A sliding stainless shaft, 18.9 mm across, must not turn by more than 1 degree, or it twists a thin bellows. All radii are from the shaft's axis. The shaft has a keyway 5 mm wide with its floor at 6.7 mm. Around it is a bronze liner with a round-ended slot, 4.9 mm wide and 14 long, and an outside flat at 11.4 mm, 20 mm long. Around that is a fixed guide with a keyway 6 mm wide, floor at 13.3 mm. Your part ties shaft to guide and goes in together with the liner, along the guide's keyway. Allow 1 N·m of twist and 75 mm/s of greased sliding. The bellows pushes 73 cm³/s of air along the guide's keyway, and that has to get past. 400 a year.

Three parts have to line up, so the key is stepped: a tongue for the shaft and liner, and a wider head for the guide. Phosphor bronze slides on the stainless keyway without galling. Tongue and head are milled in one clamping, which keeps them in line.

The tongue is 4.93 mm wide. That gives 0.07 mm of play in the shaft and a 0.03 mm press in the liner. With the head at 5.98 mm in its 6 mm keyway, the shaft can turn about half a degree in all. The tip stops at a radius of 7 mm, 0.3 mm off the keyway's floor. 1 N·m puts 120 N on about 16 mm² of flank, or 7.5 MPa.

The head is 18 mm long and 1.7 thick and rests on the liner's flat, so the key can't drop onto the shaft. It would nearly block the guide's keyway, so a groove 3 x 0.8 mm runs along its back. With the 0.2 mm gap above, 3.6 mm² is open and the air passes at 20 m/s.

CAD program (build123d, mm):

```python
"""Guide key. A stepped parallel key along x: its tongue, at z = 0, runs in the shaft's keyway, and its head lies in the guide's."""

from build123d import *

SMALL_LEAD_IN = 0.3
GUIDE_KEYWAY_W = 6
KEY_L = 14
KEY_HEAD_L = 18
KEYWAY_W = 5
KEY_TIP_R, KEY_SEAT_R, KEY_BACK_R = 7, 11.4, 13.1  # from the shaft's axis
KEY_PLAY = 0.07
KEY_HEAD_PLAY = 0.02
KEY_W, KEY_HEAD_W = KEYWAY_W - KEY_PLAY, GUIDE_KEYWAY_W - KEY_HEAD_PLAY
KEY_TONGUE_H, KEY_H = KEY_SEAT_R - KEY_TIP_R, KEY_BACK_R - KEY_TIP_R
VENT_W = 3
VENT_DEPTH = 0.8
DOWN = (Align.CENTER, Align.CENTER, Align.MAX)

with BuildPart() as key:
    with BuildSketch():
        SlotOverall(KEY_L, KEY_W)
    extrude(amount=KEY_TONGUE_H)
    chamfer(key.edges().group_by(Axis.Z)[0], SMALL_LEAD_IN)
    with BuildSketch(Plane.XY.offset(KEY_TONGUE_H)):
        SlotOverall(KEY_HEAD_L, KEY_HEAD_W)
    extrude(amount=KEY_H - KEY_TONGUE_H)
    # Groove in its back, for the bellows' air
    with Locations((0, 0, KEY_H)):
        Box(2 * KEY_HEAD_L, VENT_W, VENT_DEPTH, align=DOWN, mode=Mode.SUBTRACT)

result = key.part
```
